- Locks a robot's folding push handle every 72°. It slides on the pivot and bridges a fixed base and a turning hub.
- The pivot is a 10 mm shoulder screw.
- Axial room, from the base's face: a pocket 6.8 mm deep in the base; the hub's face 0.3 mm away, with a pocket 3.25 mm deep. Both pockets are cast in aluminium, to whatever outline this part gets, with 0.35 mm of play at the hub's mouth and 0.45 mm at the base's. Their walls have 2° of draft, which leaves 0.24 and 0.21 mm at the floors.
- A spring, 15 mm across, pushes it into the hub with 13 N. Three 4.1 mm pins on a radius of 12.2 mm push it back by 4 mm, and the hub must then turn freely.
- Nothing may reach beyond a radius of 21 mm, where a stop lug passes.
- Worst torque: 38 N m on one disc.
- Damp air, no grease. 4,000 a year.

Five equal lugs repeat every 360 / 5 = 72°, so the outline itself gives the locking positions. It is a flat shape, and a laser cuts it from 6.35 mm stainless 304, which needs no grease against rust. Tumbling smooths the edges that slide.

The thickness follows from the pockets. Resting on the hub's floor, the disc fills 3.25 mm there, crosses the 0.3 mm gap and still stands 2.8 mm deep in the base. Pushed back by 4 mm, it clears the hub by 0.75 mm.

The body has a radius of 14.5 mm, so the three pins land fully on it. The lugs are 8 mm wide and reach 18.5 mm, well inside the stop lug's path. At 38 N m each carries 38 / 5 / 0.0165 = 460 N. The play leaves 3.5 × 2.8 mm of contact in the base, so its aluminium, the softer partner, sees 47 MPa on average. The load isn't even at first: with the play and the pockets' draft, each lug touches at its tip, on one edge. There the aluminium yields, at about 160 MPa, until 460 / 160 = 2.9 mm² carry the lug. That is under a third of the 9.8 mm² at hand; the flank beds in by less than 0.1 mm. The hub's does too, so the handle's grip, 384 mm from the pivot, gains up to 2 × 0.1 × 384 / 18.5 = 4 mm of play. The 10.4 mm hole slides freely on the pivot.

The model, in FreeCAD:

```python
"""Lock disc. z = 0 is its face in the base, 2.8 mm below the base's own face when locked; the hub lies toward +z."""

import FreeCAD as App
import Part
from FreeCAD import Vector
from math import asin, cos, degrees, radians, sin


def polar(r, angle):
    return Vector(r * cos(radians(angle)), r * sin(radians(angle)), 0)


LUGS = 5
LUG_W = 8
LUG_R = 18.5
DISC_R = 14.5
DISC_T = 6.35


def lock_outline():
    half, edges, step = LUG_W / 2, [], 360 / LUGS
    spread, land = degrees(asin(half / DISC_R)), degrees(asin(half / LUG_R))
    for k in range(LUGS):
        a = k * step
        corners = [polar(r, a + b) for r, b in ((DISC_R, -spread), (LUG_R, -land), (LUG_R, 0), (LUG_R, land),
                                                (DISC_R, spread), (DISC_R, step / 2), (DISC_R, step - spread))]
        edges += [Part.LineSegment(*corners[:2]).toShape(), Part.Arc(*corners[1:4]).toShape(),
                  Part.LineSegment(*corners[3:5]).toShape(), Part.Arc(*corners[4:]).toShape()]
    return Part.Face(Part.Wire(edges))


lock = lock_outline().extrude(Vector(0, 0, DISC_T))
lock = lock.cut(Part.makeCylinder(10.4 / 2, DISC_T))

result = lock
Part.show(result)
```
